A dummy hydraulic cylinder hangs along the left ribs of a costume coverall. Something has to carry its upper end on the cloth and look like a valve block.

Datum: a point on the cloth; x round the body toward the back, y up, z outward, in mm.

- The cloth curves as an oval of about 159 half width and 130 half depth, with shallow folds.
- The cylinder is 25 in diameter and weighs about 0.18 kg. Its upper end face is centred about 19 out, 24 below the datum and 2 in front of it. From there it runs down, leaning about 12° toward the back.
- A flexible dummy hose of 6 diameter comes from above, 16 out.
- The wearer bends and twists, and visitors may touch it.
- Indoors. Five are needed a year.

The back must fit a curved, folded surface and the socket is skewed, so the block is printed in PA12 powder and painted. Neither shape costs extra work that way.

The body is 34 wide, 60 high and 26 proud of the cloth. Its back is cut to the cloth's own surface with 0.2 of bite, so glue holds it over the whole rim.

The cylinder's end sits in a cup 16 deep with a 3 mm floor and walls of 2.9. The bore is 25.2, which leaves room for glue. With under 2 N hanging from it, that is ample.

The rest is hollow to save weight on the cloth, with 5 mm left at the front, since three grooves 3 deep and a shallow recess are sunk there for the valve-block look. The recess ends 18 below the datum, which leaves 0.6 between its rear corner and the skewed cup's floor. An edge 4 lower would cut into that floor and break through at the corner, in a slit of about 1.5 by 2 where glue can ooze out. On top, a socket 10 deep takes the hose, and two barbs hold it.

The part in build123d (millimetres):

```python
"""Left flank carrier."""

import functools
import math
from bisect import bisect
from build123d import *

LEFT, RIGHT = 1, -1
SHOULDER_AT = (297, 12, 1486)
UPPER_ARM, WRIST_AT, HAND_TWIST = 255, (-6, -268, -38), 25  # the wearer's wrist, from the elbow
WRIST_SET = 10  # a hand at rest leans so far toward its little finger
HIP_AT, HIP_SPLAY = (197, -28, 986), 14
HIP_RISE, HIP_IN, HIP_BACK = 60, 85, 181  # from the flexion pivot to the abduction pivot, whose axis passes over the wearer's hip
THIGH = 390
SHIN = {LEFT: 370, RIGHT: 360}  # the left is set one hole longer: that boot stands beside the plate
ANKLE_DROP, ANKLE_IN, BOOT_IN = 36, 7, 88
RANGES = {"shoulder swing": (-25, 25), "shoulder abduction": (0, 80), "shoulder flexion": (-30, 120), "elbow": (0, 120), "forearm twist": (-80, 80), "wrist": (-40, 40), "finger": (0, 80),
          "hip abduction": (-10, 30), "hip flexion": (-20, 90), "knee": (0, 120), "ankle": (-25, 25), "ankle roll": (-10, 10), "wing": (0, 85)}
POSE = {LEFT: {"shoulder flexion": 4, "elbow": 11, "hip abduction": 6, "hip flexion": 13, "knee": 24},
        RIGHT: {"shoulder flexion": -4, "elbow": 12, "hip abduction": 2, "hip flexion": -14, "knee": 0}}
ARM_PLATE = 6
LEG_PLATE = 8
LINK_GAP = 1
GLUE_PLAY = 0.2
CORD_WALL, CORD_DEEP, CORD_BARB, BARB_PITCH = 2, 10, 0.6, 3
CORD_SOCKETS = {"arm head": [(8, (43, 20, 34.5), (1, 0.9, 0))],
                "upper arm": [(11, (65, -44, 14.8), (0.1, -1, 0)), (11, (28, -202, 11), (0.9, 1, 0))],
                "shroud": [(8, (s * 28, 4, -52), (s, 0, 0.8)) for s in (-1, 1)],
                "forearm": [(4.5, (24 + k / 3, -55 - k, 10.6), (1, 0.3, 0)) for k in (0, 7)],
                "hand": [(4.5, (44 + k / 2, -53 - k, 6), (1, 0.5, 0)) for k in (0, 6)],
                "carrier": [(6, (0, 34, 16), (0, 1, 0))],
                "yoke": [(8, (0, 0, 9), (0, 0, 1))]}
CUFFS = {"upper arm": ((-16, -165, -95), 52, 50, 52, (1, 20, 30)), "forearm": ((-6, -180, -54), 44, 56, 70, (-7, 18, 34)),
         "thigh": ((-2, 150, -89), 76, 110, 52, (-9, 16, 56)), "shin": ((6, -195, -84), 72, 110, 52, (22, 20, 40))}
STRAPS = {"upper arm": ([0], 38), "forearm": ([0], 25), "thigh": ([-30, 30], 38), "shin": ([-32, 32], 20)}  # up from the cuff's middle, width
WRIST_BAND_UP = 25
WRIST_BAND_WIDE = 42
BAND_RISE_AT = 15
HEM_R = 39
KNEE_AT = {LEFT: (164, -112, 587), RIGHT: (-90, 41, 552)}
KNEE_R = 70
CLOTH_BITE = 0.2
CLOTH_STEP = 8
CLOTH_EASE = 30
WAIST_Z = 1008
NECK_Z = 1516
SLEEVE_END_Z = 1002
BACK_Y = 100
WAIST = [(1004, 0, -32, 164, 119, 2.9), (1100, 0, -16, 161, 134, 2.6), (1180, 0, -15, 160, 134, 2.6)]
CHEST = WAIST + [(1260, 0, -12, 158, 129, 2.6), (1330, 0, -9, 162, 125, 2.6), (1380, 0, -7, 178, 121, 2.6), (1430, 0, -5, 194, 111, 2.5), (1470, 0, -5, 199, 94, 2.4),
                 (1500, 0, -4, 188, 77, 2.4), (1516, 0, -4, 160, 64, 2.4), (1530, 0, -4, 120, 52, 2.4)]
SEAT = [(935, 76, -47, 101, 102, 2.3), (970, 38, -40, 136, 110, 2.5)] + WAIST
TROUSER = {LEFT: [(700, 156, -103, 76, 76, 2), (820, 122, -76, 82, 83, 2.1), (860, 108, -64, 88, 89, 2.1), (900, 94, -53, 93, 96, 2.2)] + SEAT,
           RIGHT: [(700, 102, 18, 76, 76, 2), (775, 101, -8, 78, 88, 2.2), (820, 98, -23, 82, 92, 2.3), (860, 95, -34, 85, 95, 2.3), (900, 90, -44, 89, 98, 2.3)] + SEAT}
CALF = {LEFT: [(320, 203, -50, 66, 68, 2.1), (352, 197, -59, 74, 77, 2.2), (385, 192, -66, 77, 80, 2.2), (465, 187, -80, 73, 76, 2.1), (520, 176, -98, 71, 74, 2), (585, 164, -110, 70, 72, 2),
               (650, 157, -112, 69, 70, 2), (750, 145, -96, 76, 76, 2)],
        RIGHT: [(335, 103, 118, 65, 68, 2.1), (375, 102, 104, 71, 76, 2.2), (430, 101, 90, 71, 76, 2.1), (480, 98, 68, 68, 72, 2), (552, 94, 42, 70, 76, 2), (610, 98, 32, 68, 72, 2),
                (665, 101, 24, 71, 74, 2), (750, 102, 6, 76, 76, 2)]}
SEAT_PLEATS = (822, 56, 3, 32)  # the seat's ease hangs in pleats, which open as the hip bends: lowest z, pitch, count, depth
UPPER_SLEEVE = [(1290, 223, -17, 52, 52, 2), (1345, 216, -14, 50, 57, 2), (1380, 194, -11, 66, 66, 2.1), (1420, 180, -8, 76, 72, 2.2), (1460, 170, -6, 80, 67, 2.2),
                (1492, 163, -3, 79, 52, 2.2), (1511, 152, 2, 62, 32, 2), (1523, 134, 8, 26, 18, 2), (1531, 122, 10, 12, 10, 2)]
LOWER_SLEEVE = [(985, 258, -74, 42, 45, 2), (1100, 251, -46, 44, 47, 2), (1180, 242, -26, 47, 52, 2.1), (1250, 230, -16, 52, 58, 2.1), (1340, 221, -14, 52, 52, 2)]
CHEST_FOLDS = [(42, 1085, 50, 45, 15, 2.5), (14, 1215, 100, 70, 20, 2.5), (-38, 1230, 80, 80, 20, 3), (44, 1335, 75, 45, 17, 2.5), (-50, 1340, 110, 50, 18, 3)]
TROUSER_FOLDS = {LEFT: [(35, 872, -22, 45, 13, 2.5), (-10, 868, -15, 35, 13, 2)],
                 RIGHT: [(-12, 925, 55, 50, 16, 4), (-25, 870, 60, 70, 15, 4.5), (5, 815, 50, 50, 13, 4), (-70, 810, 30, 45, 13, 3)]}
CALF_FOLDS = [(60, 512, -25, 45, 10, 4), (48, 484, -18, 50, 10, 4), (-45, 455, 15, 50, 13, 3.5), (5, 425, -50, 50, 14, 3.5), (-35, 385, 35, 50, 12, 4), (35, 342, 4, 80, 13, 3.5),
              (20, 308, -20, 40, 12, 2.5), (-60, 335, -20, 45, 11, 3), (40, 672, -8, 45, 10, 2.5), (-60, 655, 70, 40, 13, 3)]
UPPER_SLEEVE_FOLDS = [(42, 1432, 12, 30, 11, 3), (52, 1402, -50, 22, 11, 2), (60, 1482, 25, 45, 11, 2.5)]
LOWER_SLEEVE_FOLDS = [(25, 1252, 25, 50, 13.5, 4), (10, 1212, 50, 45, 11, 4), (40, 1170, 62, 55, 11, 4.5), (10, 1128, 45, 45, 10, 4), (35, 1102, 30, 35, 12, 3), (-20, 1068, -8, 35, 12, 2),
                      (-15, 1044, 8, 35, 12, 1.5), (-45, 1240, -20, 40, 11, 3), (-50, 1140, -40, 45, 11, 3)]
GUIDE_HIGH = 13
BARREL_D = 25
FLANK_AT = (174, -60, 1215)
FLANK_WAY = (11, 27, -136)
CARRIER_AT, CARRIER = (72, 1238), (40, 60, 26)
HAND_WRIST = (-10, -8, -37)
PLATE_THICK = 10
SOLE_Z = {LEFT: 0, RIGHT: PLATE_THICK}
BOOT_HIGH = 270
BOOT_R = 67
BOOT_WALL = 5
SIDEWAYS = Plane.YZ.location  # x back, y up, z out to the left
BACKWARD = Plane((0, 0, 0), x_dir=(-1, 0, 0), z_dir=(0, 1, 0)).location  # y up, z to the back


def polar(radius, angle):
    return radius * math.cos(math.radians(angle)), radius * math.sin(math.radians(angle))


def sided(side, v):
    v = Vector(v)
    return Vector(side * v.X, v.Y, v.Z)


def tangents(circles):
    """For each circle of an outline, the angles of the outward normal at which the line arrives and leaves."""
    leaves = [math.degrees(math.atan2(b[1] - a[1], b[0] - a[0]) - math.acos((a[2] - b[2]) / math.dist(a[:2], b[:2]))) for a, b in zip(circles, circles[1:] + circles[:1])]
    return [(leaves[k - 1], leaves[k - 1] + ((leaves[k] - leaves[k - 1]) % 360 if c[2] > 0 else -((leaves[k - 1] - leaves[k]) % 360))) for k, c in enumerate(circles)]


def outline(circles, grow=0.0):
    arcs = [[Vector(u, v) + Vector(polar(r + grow, a)) for a in (a0, (a0 + a1) / 2, a1)] for (u, v, r), (a0, a1) in zip(circles, tangents(circles))]
    return Face(Wire([edge for arc, after in zip(arcs, arcs[1:] + arcs[:1]) for edge in (Edge.make_three_point_arc(*arc), Edge.make_line(arc[2], after[0]))]))


def oblong(x0, x1, y0, y1, r):
    return [(x0 + r, y0 + r, r), (x1 - r, y0 + r, r), (x1 - r, y1 - r, r), (x0 + r, y1 - r, r)]


def raised(face, z0, z1, bevel=0.0):
    solid = Solid.extrude(face.moved(Pos(0, 0, z0)), (0, 0, z1 - z0))
    return solid.chamfer(bevel, None, solid.faces().sort_by(Axis.Z)[-1].edges()) if bevel else solid


def slab(circles, z0, z1, bevel=0.0, grow=0.0):
    return raised(outline(circles, grow), z0, z1, bevel)


def block(x0, x1, y0, y1, z0, z1, bevel=0.0):
    solid = Solid.make_box(x1 - x0, y1 - y0, z1 - z0, Plane((x0, y0, z0)))
    return solid.chamfer(bevel, None, solid.edges()) if bevel else solid


def pegs(d, z0, z1, points=((0, 0),), place=Location()):
    return [Solid.make_cylinder(d / 2, z1 - z0, Plane((x, y, z0))).moved(place) for x, y in points]


def ribs(box, count, step, place=Location()):
    return [block(*box).moved(place * Pos(Vector(step) * k)) for k in range(count)]


def cut(solids):
    add(solids, mode=Mode.SUBTRACT)


def cord_sockets(host, place=Location()):
    mouths = [(d, place * Plane(at, z_dir=toward).location) for d, at, toward in CORD_SOCKETS[host]]
    for d, mouth in mouths:
        add(pegs(d + 2 * CORD_WALL, -CORD_DEEP - CORD_WALL, 0, place=mouth))
    for d, mouth in mouths:
        r = (d + GLUE_PLAY) / 2
        barbs = [(r - bite, z) for z in (-2 * BARB_PITCH - 1, -BARB_PITCH - 1) for bite in (0, CORD_BARB)]
        cut(turned([(0, -CORD_DEEP), (r - CORD_BARB, -CORD_DEEP), (r, CORD_BARB - CORD_DEEP), *barbs, (r, -1), (r, d), (0, d)]).moved(mouth))


def turned(profile):
    """A round piece from its half section (radius, z)."""
    with BuildPart() as piece:
        with BuildSketch(Plane.XZ):
            with BuildLine():
                Polyline(*profile, close=True)
            make_face()
        revolve(axis=Axis.Z)
    return piece.part


def blend(rows, t):
    """A table's row at t of its first column, on curves that never overshoot."""
    t = min(max(t, rows[0][0]), rows[-1][0])
    k = min(bisect([r[0] for r in rows], t), len(rows) - 1) - 1
    rates = [[(v - u) / (rows[i + 1][0] - rows[i][0]) for u, v in zip(rows[i], rows[i + 1])] for i in (max(k - 1, 0), k, min(k + 1, len(rows) - 2))]
    first, second = ([2 * p * q / (p + q) if p * q > 0 else 0 for p, q in zip(a, b)] for a, b in zip(rates, rates[1:]))
    h = rows[k + 1][0] - rows[k][0]
    s = (t - rows[k][0]) / h
    return [(1 + 2 * s) * (1 - s) ** 2 * a + s * (1 - s) ** 2 * h * p + s * s * (3 - 2 * s) * b + s * s * (s - 1) * h * q for a, b, p, q in zip(rows[k], rows[k + 1], first, second)][1:]


def spaced(a, b, count):
    return [a + (b - a) * k / count for k in range(count + 1)]


def oval(a, b, fullness, angle):
    """A point of a section, at an angle from the front toward +x. Fullness 2 is an ellipse, 6 nearly square."""
    c, s = polar(1, angle)
    r = (abs(s) ** fullness + abs(c) ** fullness) ** (-1 / fullness)
    return Vector(a * r * s, -b * r * c)


def surface(rings, grow):
    """The faces through rings of points, moved out by grow, and their two rims, which stay in their planes. One long loft would ripple, so it goes in short runs."""
    wires = []
    for j, points in enumerate(rings):
        n, moved = len(points), []
        square = (points[0] - points[n // 2]).cross(points[n // 4] - points[3 * n // 4])
        for k, p in enumerate(points):
            along = rings[j + 1][k] - rings[j - 1][k] if 0 < j < len(rings) - 1 else square
            moved.append(p + (points[(k + 1) % n] - points[k - 1]).cross(along).normalized() * grow)
        wires.append(Wire([Edge.make_spline(moved[n // 2:] + moved[:n // 2], periodic=True, parameters=list(range(n + 1)))]))
    ends = [round(k) for k in spaced(0, len(wires) - 1, 1 if len(wires) < 14 else len(wires) // 5)]
    return [face for a, b in zip(ends, ends[1:]) for face in Shell.make_loft(wires[a:b + 1]).faces()], (wires[0], wires[-1])


def skin(rings, grow=0.0):
    faces, rims = surface(rings, grow)
    return Solid(Shell([*faces, *map(Face, rims)])).fix()


def angle_of(side, joint):
    pose = POSE[side]
    return {"ankle": pose["knee"] - pose["hip flexion"], "ankle roll": pose["hip abduction"], "forearm twist": HAND_TWIST, **pose}.get(joint, 0)


@functools.cache
def frames(side):
    """Where each link of that side's limbs would stand on the left. A link's z is its hinge axis."""
    turn = {joint: angle_of(side, joint) for joint in RANGES}
    f = {"shoulder": Pos(SHOULDER_AT) * SIDEWAYS, "hip bar": Pos(HIP_AT) * Rot(0, 0, HIP_SPLAY) * Pos(-HIP_IN, HIP_BACK, HIP_RISE) * BACKWARD}
    f["arm head"] = f["shoulder"] * Pos(0, 0, LINK_GAP) * Rot(0, 0, -turn["shoulder flexion"])
    f["upper arm"] = f["arm head"] * Pos(0, 0, ARM_PLATE + GUIDE_HIGH)
    f["forearm"] = f["upper arm"] * Pos(0, -UPPER_ARM, -LINK_GAP - ARM_PLATE) * Rot(0, 0, -turn["elbow"])
    f["wrist"] = f["forearm"] * Pos(WRIST_AT)
    f["wrist ring"] = f["wrist"] * Rot(0, -turn["forearm twist"], 0)
    f["hand"] = f["wrist ring"] * Rot(0, 0, WRIST_SET) * Pos(HAND_WRIST).inverse()
    f["hip foot"] = f["hip bar"] * Rot(0, 0, -turn["hip abduction"])
    f["hip"] = f["hip foot"] * BACKWARD.inverse() * Pos(HIP_IN - LINK_GAP, -HIP_BACK, -HIP_RISE) * SIDEWAYS
    f["thigh top"] = f["hip"] * Pos(0, 0, LINK_GAP) * Rot(0, 0, -turn["hip flexion"])
    f["thigh"] = f["thigh top"] * Pos(0, -THIGH, -LEG_PLATE)
    f["shin"] = f["thigh"] * Pos(0, 0, LEG_PLATE + LINK_GAP) * Rot(0, 0, turn["knee"])
    f["shin end"] = f["shin"] * Pos(0, -SHIN[side], LEG_PLATE)
    f["ankle"] = f["shin end"] * Pos(0, 0, -LINK_GAP) * Rot(0, 0, -turn["ankle"])
    f["anchor"] = f["ankle"] * Pos(0, -ANKLE_DROP, -ANKLE_IN) * Rot(turn["ankle roll"], 0, 0)
    f["collar"] = f["anchor"] * Pos(0, 0, -BOOT_IN) * SIDEWAYS.inverse()
    return f


def cuff_place(side, link):
    """z runs up the limb and x toward the link."""
    return frames(side)[link] * Pos(CUFFS[link][0]) * SIDEWAYS.inverse()


def strap_place(side, link, k=0):
    return cuff_place(side, link) * Pos(0, 0, STRAPS[link][0][k])


def band_place(side):
    return frames(side)["wrist"] * Pos(0, WRIST_BAND_UP) * SIDEWAYS.inverse() * Rot(0, 0, BAND_RISE_AT)


def boot_top(side):
    centre = frames(side)["collar"].position
    return Vector(centre.X, centre.Y, SOLE_Z[side] + BOOT_HIGH)


@functools.cache
def garment(part, side):
    """A tube of the coverall: its rows, its folds, its lower and upper edge, and the cylinders (place, radius, half height, half arc) to which cuffs, straps and pads hold it."""
    def held(link):
        _, radius, high, arc, _ = CUFFS[link]
        ups, wide = STRAPS[link]
        straps = [(Plane(strap_place(side, link, k)), radius, wide / 2, 180) for k in range(len(ups))]
        tails = [(Plane(cuff_place(side, link) * Rot(0, 0, 95)), radius, ups[-1] + wide / 2, 45)]
        return [(Plane(cuff_place(side, link)), radius, high / 2, arc)] + (tails if link == "shin" else straps)
    arm_seam, leg_seam, top = round(strap_place(side, "upper arm").position.Z), round(strap_place(side, "thigh").position.Z), boot_top(side)
    tucked = [(top.Z + up, top.X, top.Y, BOOT_R - BOOT_WALL, BOOT_R - BOOT_WALL, 2) for up in (-40, 6)]
    knee = (Plane(sided(side, KNEE_AT[side]), x_dir=(0, -1, 0), z_dir=(0, 0, 1)), KNEE_R, 72, 72)
    wrist = (Plane(band_place(side)), HEM_R, WRIST_BAND_WIDE / 2 - CLOTH_STEP / 2, 180)
    lag = [(frames(LEFT)[link].position.Z, frames(side)[link].position.Y - frames(LEFT)[link].position.Y) for link in ("wrist", "forearm", "upper arm")]
    hung = lambda rows: [(z, x, y + blend(lag, z)[0], *rest) for z, x, y, *rest in rows]
    return {"chest": (CHEST, CHEST_FOLDS, WAIST_Z, NECK_Z, []),
            "trouser": (TROUSER[side], TROUSER_FOLDS[side], leg_seam, WAIST_Z, held("thigh")),
            "calf": (tucked + CALF[side], CALF_FOLDS, top.Z - 15, leg_seam, [knee] + held("thigh") + held("shin")),
            "upper sleeve": (hung(UPPER_SLEEVE), UPPER_SLEEVE_FOLDS, arm_seam, UPPER_SLEEVE[-1][0], held("upper arm")),
            "lower sleeve": (hung(LOWER_SLEEVE), LOWER_SLEEVE_FOLDS, SLEEVE_END_Z, arm_seam, held("upper arm") + [wrist] + held("forearm"))}[part]


def fade(beyond, over):
    s = min(max(beyond / over, 0), 1)
    return 1 - s * s * (3 - 2 * s)


@functools.cache
def cloth_holds(part, side):
    return [(plane.origin, (plane.x_dir, plane.y_dir, plane.z_dir), *sizes) for plane, *sizes in garment(part, side)[-1]]


def cloth_point(part, side, angle, z):
    rows, folds, _, _, _ = garment(part, side)
    x, y, a, b, fullness = blend(rows, z)
    out, lift = oval(a, b, fullness, angle), 0
    for at, height, slope, long, wide, deep in folds:
        round_, (c, s) = math.radians((angle - at + 180) % 360 - 180) * (a + b) / 2, polar(1, slope)
        along, across = (round_ * c + (z - height) * s) / long, ((z - height) * c - round_ * s) / wide
        lift += 2 * deep * across * math.exp(-across ** 2 - along ** 2)
    low, pitch, count, deep = SEAT_PLEATS
    if part == "trouser" and low < z < low + count * pitch:
        lift += deep * math.sin(math.pi * (z - low) / pitch) ** 2 * fade(abs(angle % 360 - 180) - 15, 45)
    p = Vector(x, y, z) + out * (1 + lift / out.length)
    if part in ("chest", "trouser") and z > SEAT[0][0]:  # the back lies flat on its pad
        p = Vector(p.X, min(p.Y, BACK_Y), z)
    for origin, axes, radius, half, arc in cloth_holds(part, side):
        u, v, w = map((p - origin).dot, axes)
        grip = fade(abs(w) - half - CLOTH_STEP / 2, CLOTH_EASE) * fade(abs(math.degrees(math.atan2(v, u))) - arc - 8, CLOTH_EASE)
        if grip:
            centre = origin + axes[2] * ((z - origin.Z) / axes[2].Z)
            p = centre + (p - centre) * (1 + grip * (radius / math.hypot(u, v) - 1))
    return p


def cloth_place(part, side, angle, z):
    """A place on the cloth, as if on the left: y up and z out."""
    across = cloth_point(part, side, angle + 2, z) - cloth_point(part, side, angle - 2, z)
    up = cloth_point(part, side, angle, z + 3) - cloth_point(part, side, angle, z - 3)
    return Plane(cloth_point(part, side, angle, z), x_dir=across, z_dir=across.cross(up)).location


@functools.cache
def cloth_rings(part, side):
    rows, _, low, high, _ = garment(part, side)
    low, high = low - 12, min(high + 12, rows[-1][0])
    count, step = {"chest": (64, CLOTH_STEP), "trouser": (48, CLOTH_STEP / 2)}.get(part, (40, CLOTH_STEP))
    return [[sided(side, cloth_point(part, side, side * 360 * (k + 0.5) / count, z)) for k in range(count)] for z in spaced(low, high, round((high - low) / step))]


FLANK_PLACE = Plane(FLANK_AT, z_dir=FLANK_WAY).location


def chest_room(place, high):
    z = place.position.Z
    return skin([r for r in cloth_rings("chest", LEFT) if abs(r[0].Z - z) < high], -CLOTH_BITE).moved(place.inverse())


@functools.cache
def make_left_flank_carrier():
    wide, high, deep = CARRIER
    place = cloth_place("chest", LEFT, *CARRIER_AT)
    socket = place.inverse() * FLANK_PLACE
    with BuildPart() as carrier:
        add(slab(oblong(-wide / 2, wide / 2 - 6, -high / 2, high / 2, 4), -8, deep, 2))
        add(pegs(BARREL_D + 6, -3, 16, place=socket))
        cut(pegs(BARREL_D + GLUE_PLAY, 0, 40, place=socket))
        cut(ribs((-16, 8, 4, 8, deep - 3, deep), 3, (0, 7, 0)) + [block(-16, 8, -18, -4, deep - 2, deep)])  # the recess ends above the cup's floor
        cut(block(-wide / 2 + 3, wide / 2 - 9, 3 - high / 2, high / 2 - 3, -8, deep - 5) - pegs(BARREL_D + 6, -3, 16, place=socket)[0])  # hollow
        cord_sockets("carrier")
        cut(chest_room(place, high))
    return carrier.part


result = make_left_flank_carrier()
```
